- Insulating shield across the upper ends of three bare phase bars (208 V between phases) in a wall-mounted panelboard. Branch wires come down from above and mustn't touch the bars.
- Datum: the middle bar's centre line, and the front face of the moulded support on which the bars lie.
- Bars: 25 wide, 6 thick, centred at 0 and ±53, ending 7 mm above the support's middle.
- The support's face is 3 thick. Two slots go through it 12 above its middle, 5 wide and 1.8 high, centred at ±26.5.
- Ribs beside the bars, 2 thick and 5.8 high, cross that line at ±13.9, ±39.1 and ±66.9.
- An earthed screen hangs 24 below the slots, with its free edge 38 in front of the datum face. Overlap it by at least 10.
- Room: 178 between the support's towers, 86 forward.
- Fitted by hand without tools; 3,000 a year.

A flat shield is enough here, so it is cut from 1.5 mm flame-retardant polycarbonate sheet on a steel-rule die. At 3,000 a year that saves a mould, and the sheet fits the 1.8 slots.

It is 148 wide, which covers the 131 over the three bars with 8.5 to spare at each side. It stands 50 forward of the support and so overlaps the screen's edge by 12 over the middle 144, between the cut corners.

Two arms are part of the same outline. Their barbs catch 0.6 behind the slots' outer edges. Each arm is 3 wide and is cut free 14 deep into the sheet, so it bends over 17 mm: 1.5 × 3 × 0.6 / 17² = 0.9% strain, which polycarbonate takes easily. Without those cuts, only the short stub below the edge could bend.

Six notches, 3.5 wide and 6 deep, straddle the support's ribs, so the edge sits down on its face. The two front corners are cut off at only 2, which leaves an overlap of 10 right out to the sides. Cuts of 15 would be too much: they would start 35 forward, short of the screen's edge at 38, so the overlap would drop below 10 outside ±61, be 5.5 at the outer bars' outer edges (±65.5) and be gone beyond ±71.

The model, in build123d:

```python
"""End barrier. It shields the bars' upper ends; two barbed arms snap into the support"""

from build123d import *

SHEET = 1.5
FENCE_T = 2
FENCE_R = 0.4
SUPPORT_WALL = 3
CREEP_RIB = 3.5
BUS_X = 53
BUS_W = 25
BUS_T = 6
BUS_XS = (-BUS_X, 0, BUS_X)
BARRIER_W = 148
END_BARRIER_H = 50
END_BARRIER_CHAMFER = 2  # a larger one takes the overlap with the earthed screen below 10
SNAP_SLOT, SNAP_W, SNAP_ROOT, SNAP_TIP, SNAP_BARB = 5, 3, 14, 7, 0.7
SIDES = (1, -1)
FENCE_XS = [x + side * ((BUS_W + FENCE_T) / 2 + FENCE_R) for x in BUS_XS for side in SIDES]

outer, catch = SNAP_SLOT / 2 - 0.1, -SUPPORT_WALL - 0.1
with BuildPart() as barrier:
    with BuildSketch() as plan:
        Rectangle(BARRIER_W / 2, END_BARRIER_H, align=(Align.MIN, Align.MIN))
        chamfer(plan.vertices().sort_by_distance((BARRIER_W, END_BARRIER_H, 0))[0], END_BARRIER_CHAMFER)
        with Locations((BUS_X / 2 + outer, 0)):
            with Locations((-SNAP_W / 2, 0)):
                Rectangle(3 * SNAP_W, 2 * SNAP_ROOT, mode=Mode.SUBTRACT)
            Polygon((-SNAP_W, SNAP_ROOT), (-SNAP_W, -SNAP_TIP), (-SNAP_BARB, -SNAP_TIP), (SNAP_BARB, catch - SNAP_BARB), (SNAP_BARB, catch), (0, catch), (0, SNAP_ROOT), align=None)
        mirror(about=Plane.YZ)
        with Locations(*[(x, 0) for x in FENCE_XS]):
            Rectangle(CREEP_RIB, 2 * BUS_T, mode=Mode.SUBTRACT)
    extrude(amount=SHEET / 2, both=True)

result = barrier.part
```
